Behind a small hatch at the rear of a delivery robot sit its off, on and reset buttons. Your part lines the hatch's opening, so that the buttons are reached but not bumped. It also lets the hatch be pulled off by hand and find its hold again.

Datum: middle button, on the front face of its bracket.

- Buttons: three, 25 mm apart in a row, heads 19 mm across.
- Bracket: painted steel, flat, 146 mm wide, from 53 mm below the datum to 16 mm above.
- Hatch: 3 mm ABS with a round-ended opening of 84 x 30 mm, centred on the datum. Its inner face is 21 mm ahead of the bracket at the middle, an arc of 393 mm radius, leaning outward about 10° going up. It ends 23 mm above the datum. The covers around it leave a gap of 1.5 mm on every side, which keeps it in place.

Indoor use. 60 a year.

One face is flat against the bracket and the other is curved and leaning, so the thickness changes everywhere. For 60 pieces that suits printing, flat face down. ABS bonds well to the ABS hatch.

The block is 146 mm wide, like the bracket, and 36 mm high, which leaves 3 mm above and below the opening. The 84 x 30 mm opening runs straight through. It clears the row of heads by 7.5 mm at the ends and 5.5 mm above and below, and leaves the buttons at the bottom of a tunnel some 20 mm deep.

The steel bracket invites magnets. Two pockets, 20.2 mm across and 5 mm deep, sit at ±60 mm, outside the opening. They take 20 x 5 mm discs flush with the flat face, and more than 5 mm of plastic remains in front of them.

The hatch must come off by hand, and smooth walls that end on the bracket all round would leave fingers nothing to hook behind. Neodymium discs of this size pull some 30 N each on painted sheet, 60 N together, while fingers spread against the walls with 30 N each way would draw only about 30 N at a friction of 0.5. So the 3 mm strip below the opening is cut away over its middle 50 mm, which is room for two fingers. They hook behind the hatch's own edge, where it stands some 18 mm ahead of the bracket. There they pull 15 mm below the magnets, and the block tips about the bracket's top edge, 16 mm above them: 60 x 16 / 31, or about 31 N, starts it.

CAD program (CadQuery, mm):

```python
"""Hatch bezel. x runs across, z up, and -y outward from the bracket.

The brief's datum, the middle button on the bracket's front face, lies at (0, -312, 0).
"""

import cadquery as cq

END_Y, END_R = 340, 400  # the robot's rounded ends: reach from its middle, and radius
END_CENTRE = END_R - END_Y
SILL_Z = 480
SKIN = 3
BOND = 0.1
SEAM = 1.5
COLLAR_TUCK = 15
KEYS_Z = 455
KEYS_W = 84
KEYS_H = 30
HOOK_W = 50  # room for two fingers below the opening
BAY_Z = 354  # this and BAR_H set how low the hatch's leaning skin begins
BAR_H = 40
BOSS = 26
MAGNET_D, MAGNET_H = 20, 5
DECK_Z = BAY_Z + BAR_H
KEYS_Y = 312
HATCH_MAGNET_X = 60

COLLAR_FOOT, COLLAR_TOP = DECK_Z - SKIN, SILL_Z - SEAM
COLLAR_END_R = END_R - SKIN - BOND
DEPTH = END_R - KEYS_Y

# the leaning inside of the collar's rounded end
collar_body = (
    cq.Workplane("XY", origin=(0, END_CENTRE, COLLAR_FOOT - KEYS_Z))
    .circle(COLLAR_END_R - COLLAR_TUCK)
    .workplane(offset=COLLAR_TOP - COLLAR_FOOT)
    .circle(COLLAR_END_R)
    .loft()
)

front = cq.Workplane("XZ", origin=(0, -KEYS_Y, 0))  # the bracket's front face, facing outward

opening = front.slot2D(KEYS_W, KEYS_H).extrude(DEPTH)
hook = front.center(0, -KEYS_H / 2).rect(HOOK_W, 10).extrude(DEPTH)
magnets = (
    front.pushPoints([(-HATCH_MAGNET_X, 0), (HATCH_MAGNET_X, 0)])
    .circle((MAGNET_D + 0.2) / 2)
    .extrude(MAGNET_H)
)

bezel = (
    front.rect(2 * HATCH_MAGNET_X + BOSS, KEYS_H + 6)
    .extrude(DEPTH)
    .edges("|Y")
    .fillet(3)
    .intersect(collar_body)
    .cut(opening)
    .cut(hook)  # cuts the strip below, so that fingers hook behind the hatch's edge
    .cut(magnets)
)

result = bezel
```
